This is the left longitudinal beam of a mobile robot's frame, carrying a lift. Positions run from its middle, forward positive, with its top face as datum. Two 25 mm square posts hold it up at +178 and −140, and a 20 mm square post hangs at +265, centred 5 mm inboard; all three end 5 mm below the top. Cross members 20 mm high meet its inner side, 20 mm from the centreline, at +178 and −270. On top, along the centreline, sit the lift (M6 at ±100), a rear tray (M5 at −214 and −290) and a battery tray (M4 at +205 and +285). A side tray screws to the outer face with M5 at ±40 and ±120, 10 mm down. One lift bolt can press with 2.5 kN. Use is indoors and dry; 200 are needed a year.

Everything on top needs a flat face with threads, and the posts must reach up inside the section. A 40 x 20 steel channel with 5 mm walls, web upward, does both: the 30 mm between its flanges takes a 25 mm post.

With 2.5 kN on the front lift bolt, 78 mm from its post, the moment is 2,500 × 240 / 318 × 78 = 147 N m. The section through the bolt hole has 856 mm³, so it sees 172 MPa against a yield of 235. The welded ends relieve that somewhat.

The rail is sawn to 610 mm, which covers the holes from −290 to +285. The 5 mm web and outer flange take M4 and M5 threads directly. M6 would have less than one diameter of thread, so the lift bolts get 8.7 mm holes for clinch nuts. The threads are cut after the frame is welded, then the whole frame is powder coated with every thread plugged, the clinch nuts' too, since the coat would clog them.

The part in CadQuery (millimetres):

```python
"""Left rail."""

import cadquery as cq

CLINCH_HOLE = {3: 4.2, 4: 5.4, 5: 6.4, 6: 8.7}  # self-clinching nuts, wherever the metal is thinner than the screw
RAIL_L = 610
RAIL_W = 40
RAIL_H = 20
RAIL_WALL = 5
RAIL_Y = 158
LIFT_BOLTS = (200, 2 * RAIL_Y)
BATTERY_X = 260
BATTERY_TRAY_SCREWS = [(x, y) for x in (-55, 25) for y in (-RAIL_Y, RAIL_Y)]
TRAY_SCREW_X = (-120, -40, 40, 120)
REAR_TRAY_X = -252
REAR_TRAY_SCREWS = (76, 2 * RAIL_Y)


def make_left_rail():
    """A channel on its back; in the frame it lies turned over."""
    rail = (
        cq.Workplane("XY")
        .box(RAIL_L, RAIL_W, RAIL_H, centered=(True, True, False))
        .faces(">Z")
        .workplane(origin=(0, 0, RAIL_H))
        .rect(RAIL_L, RAIL_W - 2 * RAIL_WALL)
        .cutBlind(RAIL_WALL - RAIL_H)  # parallel flanges
        .pushPoints([(x * LIFT_BOLTS[0] / 2, 0) for x in (-1, 1)])
        .hole(CLINCH_HOLE[6])
        .pushPoints([(REAR_TRAY_X + x * REAR_TRAY_SCREWS[0] / 2, 0) for x in (-1, 1)])
        .hole(5)
        .pushPoints([(BATTERY_X + x, 0) for x, y in BATTERY_TRAY_SCREWS if y > 0])
        .hole(4)
    )
    tray_screws = (
        cq.Workplane("XZ")
        .pushPoints([(x, RAIL_H / 2) for x in TRAY_SCREW_X])
        .circle(5 / 2)
        .extrude(RAIL_W)
    )
    return rail.cut(tray_screws)


result = make_left_rail()
```
